An oval paint hood works 20 mm off a tank wall. Round its rim we want an even curtain of air, blown at the wall, to keep mist inside. You design the ring that spreads the air; the hood's centre is x = y = 0.

- Air: 12 L/s at 0.3 bar, from above, through a welded tube of 19 mm outside and 14.4 mm bore at (−303, 0).
- A distance sensor looks down through the ring at (303, 0) and needs 16 mm.
- Twelve M4 button screws hold it up against a flat plate: (±286, ±45), (±220, ±116), (±51, ±171). Their heads must not stand proud below.
- A bonded cover, 2.3 mm thick, closes your channels from below, flush, and leaves a 0.6 mm outlet slot along the inner edge.

Room: an opening of at least 530 × 290 mm, at most 640 × 375 mm outside, 14 mm high. Paint mist, outdoors. 12 a year.

Air that enters at one point must leave evenly over 1.36 m of slot. So the ring has two channels with a dam between them. The outer one, the plenum, carries air round; 60 notches in the dam meter it into a groove behind the slot.

Each notch is 2.4 × 0.6 mm, 86 mm² in all, which passes about 12 L/s at 0.3 bar. The plenum keeps 10 × 8.2 mm under the cover. Air runs through it at about 70 m/s, worth 3 to 4 kPa against 30 kPa across the notches, so near and far notches get nearly the same.

The ring is 12.7 mm aluminium 6061-T6. The outline is laser-cut and every channel is routed from the underside. The plenum goes 10.5 mm deep and leaves a 2.2 mm roof.

The opening is 540 × 296 mm. Round lobes at both ends make room for the feed and the sight hole. Screw heads sit in 8 mm counterbores, 3.2 mm deep.

The part in build123d (millimetres):

```python
"""Air knife."""

from functools import cache
from math import cos, radians, sin
from build123d import *

SHEET = 2.28
PLATE_10 = 9.53
PLATE_13 = 12.7
TUBE_WALL = 2.3
CLEAR = {3: 3.4, 4: 4.5, 5: 5.5, 6: 6.6, 8: 9, 10: 10.5}


def corners(x, y):
    return [(x, y), (-x, y), (-x, -y), (x, -y)]


RIM_SEAT_Z = 24
GRILLE_Z = RIM_SEAT_Z + PLATE_10
KNIFE_Z = GRILLE_Z - PLATE_13
RIM_OVAL, KNIFE_INNER = (306, 184), (270, 148)
KNIFE_GROOVE = (2, 5.5)
PLENUM = (8, 18)
KNIFE_REBATE = 21
GROOVE_DEPTH = 5
PLENUM_DEPTH = 10.5
NOTCHES, NOTCH_W, NOTCH_DEPTH, RIM_SINK_D = 60, 2.4, 0.6, 8
FEED_X = -303
FEED_D = 16
FEED_LOBE = 15
STUB_D = 19.05


def on_oval(a, b, *angles):
    """Points in all four quarters of an oval."""
    return [p for t in angles for p in corners(round(a * cos(radians(t))), round(b * sin(radians(t))))]


RIM_BOLTS = on_oval(296, 174, 15, 42, 80)
FEED, SIGHT = (FEED_X, 0), (-FEED_X, 0)  # the gap sensor sees the wall through the second
UP = (Align.CENTER, Align.CENTER, Align.MIN)


def rounds(points, d, low, high, plane=Plane.XY, mode=Mode.ADD):
    """Round bosses between two heights over a plane."""
    with Locations(*[plane.location * Pos(x, y, low) for x, y in points]):
        Cylinder(d / 2, high - low, align=UP, mode=mode)


def holes(points, d, low, high, plane=Plane.XY):
    rounds(points, d, low, high, plane, Mode.SUBTRACT)


def oval_plate(oval, thickness, low=0, mode=Mode.ADD):
    with BuildSketch(Plane.XY.offset(low)) as sketch:
        Ellipse(*oval)
    extrude(sketch.sketch, thickness, mode=mode)


def knife_oval(offset):
    return [half + offset for half in KNIFE_INNER]


@cache
def knife_ring(inner, outer):
    """A ring of the air knife. From the plenum outward it has a branch round the feed."""
    with BuildSketch() as ring:
        Ellipse(*knife_oval(outer))
        if outer >= PLENUM[1]:
            SlotCenterPoint((FEED_X + 15, 0), (FEED_X, 0), FEED_D + 2 * (outer - PLENUM[1]))
        Ellipse(*knife_oval(inner), mode=Mode.SUBTRACT)
    return ring.sketch


def knife_notches():
    """Evenly spaced round the dam, each with its x across it."""
    dam = Edge.make_ellipse(*knife_oval((KNIFE_GROOVE[1] + PLENUM[0]) / 2))
    return [Plane(dam @ ((k + 0.5) / NOTCHES), x_dir=(dam % ((k + 0.5) / NOTCHES)).cross(Vector(0, 0, 1))) for k in range(NOTCHES)]


def rim_plate(thickness, low=0):
    """The oval of the hood's rim, drawn out to lobes round the air feed and the sight hole."""
    with BuildSketch(Plane.XY.offset(low)) as rim:
        Ellipse(*RIM_OVAL[::-1], rotation=90)
        with Locations(FEED, SIGHT):
            Circle(FEED_LOBE)
        fillet([v for v in rim.vertices() if 1 < abs(v.Y) <= FEED_LOBE], 8)
    extrude(rim.sketch, thickness)


@cache
def make_air_knife():
    with BuildPart() as knife:
        rim_plate(PLATE_13)
        oval_plate(KNIFE_INNER, PLATE_13, mode=Mode.SUBTRACT)
        for ring, depth in (((KNIFE_GROOVE[0], KNIFE_REBATE), SHEET), (KNIFE_GROOVE, GROOVE_DEPTH), (PLENUM, PLENUM_DEPTH)):
            extrude(knife_ring(*ring), depth, mode=Mode.SUBTRACT)
        with Locations(*knife_notches()):
            Box(PLENUM[0] - KNIFE_GROOVE[1] + 1, NOTCH_W, SHEET + NOTCH_DEPTH, align=UP, mode=Mode.SUBTRACT)
        holes(RIM_BOLTS, CLEAR[4], 0, PLATE_13)
        holes(RIM_BOLTS, RIM_SINK_D, 0, RIM_SEAT_Z - KNIFE_Z)
        holes([FEED], STUB_D - 2 * TUBE_WALL, 0, PLATE_13)
        holes([SIGHT], FEED_D, 0, PLATE_13)
    return knife.part


result = make_air_knife()
```
